A hand-wound jack at the end of a stabilizer leg has a turning nut and a screw that slides without turning. Design the piece that closes the housing's underside, steadies the screw and holds its key.

Heights are from the housing's lower face. The housing is a 60 mm square post with a round pocket, 47.5 mm wide and open below. The nut, 46 mm across, turns in the pocket with its foot at +26 mm. The screw is M20, on the pocket's axis, with a keyway 6.2 mm wide and 4 deep along one side. The key is an M8 screw with a 6 mm dog point. It enters at +12 mm through a clear 8.5 mm hole in the post.

The foot carries 5 kN, and thread friction then tries to turn the screw with about 10 N m. Mud and water come from below. 300 a year.

The key must react 10 N m at about 8 mm radius, so it pushes sideways with some 1.2 kN. The post's hole is only a clearance hole, so this piece has to carry the thread. I make it a thick sleeve with a radial M8 hole at 12 mm height. Its wall of 13.4 mm gives the key screw about ten threads. The same screw then holds the sleeve in the pocket, and no other fastener is needed.

The outside is 47.4 mm, an easy slide into the pocket. The bore is 20.5 mm, which steadies the M20 screw without binding on its crests. At 25 mm long it fills the pocket up to 1 mm below the turning nut. It is a plain turned part with one cross hole, so free-cutting steel suits it, zinc-plated against the wet.

The model, in build123d:

```python
"""Jack guide."""

from functools import cache
from math import atan2, cos, degrees, hypot, radians, sin, tan
from build123d import *

LEAD_IN = 0.8
JACK_D = 20
JACK_POCKET = 47.5
JACK_GUIDE_L = 25
JACK_KEY_Z = 12


def polar(r, angle, about=(0, 0)):
    return (about[0] + r * cos(radians(angle)), about[1] + r * sin(radians(angle)))


def heading(a, b):
    return degrees(atan2(b[1] - a[1], b[0] - a[0]))


def span(a, b):
    return hypot(b[0] - a[0], b[1] - a[1])


def closed(bends):
    """The face inside corners given as (way in, middle, way out), joined by straight lines."""
    edges = []
    for (a, middle, b), (following, _, _) in zip(bends, bends[1:] + bends[:1]):
        if span(a, b) > 1e-6:
            edges.append(Edge.make_three_point_arc(a, middle, b))
        if span(b, following) > 1e-6:
            edges.append(Edge.make_line(b, following))
    face = Face(Wire(edges))
    return face if face.normal_at().Z > 0 else -face


def outline(*corners):
    """A face through corners (x, y) or (x, y, fillet radius)."""
    bends = []
    for k, corner in enumerate(corners):
        at, r = corner[:2], corner[2] if len(corner) > 2 else 0
        back, on = heading(at, corners[k - 1]), heading(at, corners[(k + 1) % len(corners)])
        half = ((on - back + 180) % 360 - 180) / 2
        leg, gap = r / tan(radians(abs(half))), r / sin(radians(abs(half))) - r
        bends.append((polar(leg, back, at), polar(gap, back + half, at), polar(leg, on, at)))
    return closed(bends)


def half_section(*corners):
    """Corners (radius, z) of a piece that is revolved about z."""
    return Plane.XZ * outline(*corners)


def sleeve_section(d, bore, z0, z1, c=LEAD_IN):
    o, i = d / 2, bore / 2
    return half_section((i, z0 + c), (i + c, z0), (o - c, z0), (o, z0 + c), (o, z1 - c), (o - c, z1), (i + c, z1), (i, z1 - c))


def holes(d, *spots, on=Plane.XY, depth=None):
    with Locations(*[on.location * Pos(*spot) for spot in spots]):
        Hole(d / 2, depth)


@cache
def make_jack_guide():
    """Closes the post's pocket and steadies the screw; the key screw holds it."""
    with BuildPart() as part:
        revolve(sleeve_section(JACK_POCKET - 0.1, JACK_D + 0.5, 0, JACK_GUIDE_L))
        holes(8, (0, JACK_KEY_Z), on=Plane.XZ.offset(-JACK_POCKET / 2), depth=JACK_POCKET / 2)
    return part.part


result = make_jack_guide()
```
